At each side of the robot's lower arm, a cross tube must be carried by the arm's leg. You are to design the piece that joins them and goes in from outside.

From outside inward it meets a 5 mm plate and a 32 mm square aluminium tube with 4 mm walls, all with 20 mm holes in line. Straight after that comes the cross tube's end, with a 20 mm socket 32 mm deep. An M8 × 80 socket screw, head 13 mm across and 8 mm high, must run through your piece into a draw rod inside the tube. The rod's end is 68 mm in from the plate's outer face. The screw pulls everything together.

The worst load is 3.1 kN across the piece. The arm brushes past door frames, so leave nothing to catch. 50 a year, outdoors.

A headed, hollow stub does both jobs: the shank carries the cross tube, and the head lets the screw pull against the leg.

The shank is 19.95 mm in diameter and 67 mm long: 5 + 32 mm through plate and leg, then 30 mm into the socket. It stops 1 mm short of the draw rod, so the pull goes into the head and not rod against stub. A 9 mm hole clears the screw.

With the leg's support at its middle, the bending at its inner face is 3,100 × 0.016 = 50 N m. On 747 mm³ that is 66 MPa, light work for 42CrMo4. The stub is turned, then plated with 12 µm of zinc and passivated black: blackening alone hardly holds off rust outdoors, and the head would want oil at each service. The shank's 19.95 mm is measured over the zinc, so it is turned to 19.93 mm. Plating hardly reaches down the 9 mm hole, so the stub must go in with grease on its shank and under the screw's head, to keep the rain out of it.

The head is 28 mm across and only 3 mm thick, with a chamfered rim. A 14 mm counterbore, 8.5 mm deep, sinks the 8 mm screw head below the surface, so nothing catches on a door frame. From that seat the screw still enters the rod by 17.5 mm.

The part in build123d (millimetres):

```python
"""Anchor stub."""

from build123d import *

CLEAR = {3: 3.4, 4: 4.5, 5: 5.5, 6: 6.6, 8: 9, 10: 11}
RUNNING = 0.05  # left over the zinc, which is 0.012 thick
LEG = 32
PIVOT_D = 20
DOUBLER_T = 5
STUB_IN = 30
STUB_FLANGE = 3
STUB_WELL = 8.5
STUB_L = DOUBLER_T + LEG + STUB_IN


def half_section(points):
    """The section of a round piece about z, through (r, z) or (r, z, chamfer)."""
    with BuildSketch(Plane.XZ) as sketch:
        Polygon(*[p[:2] for p in points], align=None)
        for r, z, size in (p for p in points if len(p) == 3):
            chamfer(sketch.vertices().sort_by_distance((r, z, 0))[0], size)
    return sketch.sketch


r, bore, seat = (PIVOT_D - RUNNING) / 2, CLEAR[8] / 2, STUB_FLANGE - STUB_WELL
with BuildPart() as stub:
    revolve(half_section([(7, STUB_FLANGE), (14, STUB_FLANGE, 1), (14, 0), (r, 0), (r, -STUB_L, 1), (bore, -STUB_L), (bore, seat), (7, seat)]), Axis.Z)

result = stub.part
```
